This pinion drives the output gear of a steering servo and carries 0.48 N m at stall, at up to 344 rpm. It turns on a fixed hardened pin of 2.005 mm and stands on the 2.7 mm nose of a faster gear, whose top is zero. The output gear has 31 teeth, module 0.5, 20 degree pressure angle, profile shift -0.4, on 10.25 mm centres, with its face from 0 to 3.5 mm and 0.15 mm of lift. The pinion's own wheel, 2 mm thick, must sit from 3.85 to 5.85 mm; its hole is 4.5 mm with ten notches out to 5.385 mm, shaped to this pinion's teeth. A fixed bush flange closes the space at 6.2 mm, and the stack needs 0.15 mm of end play. Shock loads come back from the road wheels. 20,000 a year, greased.

At stall the teeth carry up to 0.48 / 0.0025 = 192 N, before friction on the pin, the highest tooth force in the servo, so the pinion is 16MnCr5, hobbed and case-hardened. Ten teeth at module 0.5 suit the 10.25 mm centres. A shift of +0.4 lifts the root to 4.15 mm, which leaves 1.06 mm of steel over the bore.

The same teeth run the whole length, so one hobbing pass makes both drive and seat. They are full height, 6.4 mm across, up to 3.85 mm, and cover the output gear even when it lifts. Above that they are ground down to 5.4 mm and press 0.015 mm tight into the wheel's notches. The step is the wheel's shoulder.

A collar 4 mm across and 0.2 mm high ends the pinion at 6.05 mm. It gives the 0.15 mm of end play and keeps the wheel's face off the bush. The bore is 2.03 mm, reamed before hardening.

The part in build123d (millimetres):

```python
"""Third pinion."""

import math
from build123d import *

PINION_3 = (0.5, 10, 0.4)
PRESSURE_ANGLE = 20
PINION_THINNING = 0.01
FACE_1, FACE_2, FACE_3, FACE_4 = 1, 1.2, 2, 3.5
STUB_3 = (5.4, 4.5, 4)
LEAD_IN = 0.3
LEAD_SLOPE = 15
BORE_BREAK = 0.15
RUNNING_BORE = 2.03  # of pinions and bushes; too fine to be honed here, it is reamed to size before a mild gas quench
PIN_FLANGE = (6, 0.3)
FLOOR_Z = 16.2
END_PLAY = 0.15
COLLAR = 0.2
FACE_GAP = END_PLAY + COLLAR
WHEEL_1_Z = FLOOR_Z + PIN_FLANGE[1]
WHEEL_2_Z = WHEEL_1_Z + FACE_1 + FACE_GAP
WHEEL_4_Z = WHEEL_2_Z + FACE_2 + FACE_GAP
WHEEL_3_Z = WHEEL_4_Z + FACE_4 + FACE_GAP
UP, DOWN = (Align.CENTER, Align.CENTER, Align.MIN), (Align.CENTER, Align.CENTER, Align.MAX)
OVER = Rot(180, 0, 0)


def tan(degrees):
    return math.tan(math.radians(degrees))


def polar(radius, degrees):
    return radius * math.cos(math.radians(degrees)), radius * math.sin(math.radians(degrees))


def tip_d(gear):
    module, teeth, shift = gear
    return module * (teeth + 2 + 2 * shift)


def root_d(gear):
    module, teeth, shift = gear
    return module * (teeth - 2.5 + 2 * shift)


def base_d(gear):
    return gear[0] * gear[1] * math.cos(math.radians(PRESSURE_ANGLE))


def half_tooth(gear, radius, thinning):
    """Half the angle that a tooth takes up at this radius."""
    module, teeth, shift = gear
    involute = lambda angle: math.tan(angle) - angle
    at_pitch = (math.pi / 2 + 2 * shift * tan(PRESSURE_ANGLE) - thinning / module) / teeth
    return math.degrees(at_pitch + involute(math.radians(PRESSURE_ANGLE)) - involute(math.acos(min(base_d(gear) / 2 / radius, 1))))


def gear_outline(gear, thinning):
    """Involute teeth with round roots, one tooth on +x."""
    module, teeth, _ = gear
    tip, root, pitch = tip_d(gear) / 2, root_d(gear) / 2, 360 / teeth
    foot = max(base_d(gear) / 2, root + 0.3 * module)
    flank = [(r, half_tooth(gear, r, thinning)) for r in (foot + (tip - foot) * k / 4 for k in range(5))]
    with BuildSketch() as outline:
        with BuildLine():
            for at in (k * pitch for k in range(teeth)):
                rising, falling = [polar(r, at - a) for r, a in flank], [polar(r, at + a) for r, a in flank[::-1]]
                Spline(*rising)
                ThreePointArc(rising[-1], polar(tip, at), falling[0])
                Spline(*falling)
                ThreePointArc(falling[-1], polar(root, at + pitch / 2), polar(foot, at + pitch - flank[0][1]))
        make_face()
    return outline.sketch


def mouth(d, width):
    """The cone that chamfers a hole whose mouth looks up from z = 0."""
    with BuildPart() as cone:
        Cone(d / 2, d / 2 + width, width, align=DOWN)
    return cone.part


PINION_3_L = (0, WHEEL_3_Z - WHEEL_4_Z, FACE_3, COLLAR)


def stub_profile(stub, lengths, stock=0.0):
    """Radius and height along a stub, from the wheel's shoulder over the lead-in to the collar; stock is for grinding."""
    nose, teeth, seat, collar = lengths
    shoulder, end, radius = nose + teeth, nose + teeth + seat, stub[0] / 2
    side = [(radius + stock, shoulder), (radius + stock, end - LEAD_IN - stock / tan(LEAD_SLOPE)), (radius - LEAD_IN * tan(LEAD_SLOPE), end)]
    return side + ([(stub[2] / 2, end), (stub[2] / 2, end + collar)] if collar else [])


gear = PINION_3
stub = STUB_3
lengths = PINION_3_L

nose, teeth, length, outside = lengths[0], lengths[1], sum(lengths), tip_d(gear)
foot = [(stub[2] / 2, 0), (stub[2] / 2, nose)] if nose else []
with BuildPart() as pinion:
    extrude(gear_outline(gear, PINION_THINNING), length, (0, 0, 1))
    with BuildSketch(Plane.XZ):
        Polygon((0, 0), *foot, (outside, nose), (outside, nose + teeth), *stub_profile(stub, lengths), (0, length), align=None)
    revolve(axis=Axis.Z, mode=Mode.INTERSECT)
    Cylinder(RUNNING_BORE / 2, length, align=UP, mode=Mode.SUBTRACT)
    with Locations(OVER, Pos(0, 0, length)):
        add(mouth(RUNNING_BORE, BORE_BREAK), mode=Mode.SUBTRACT)

result = pinion.part
```
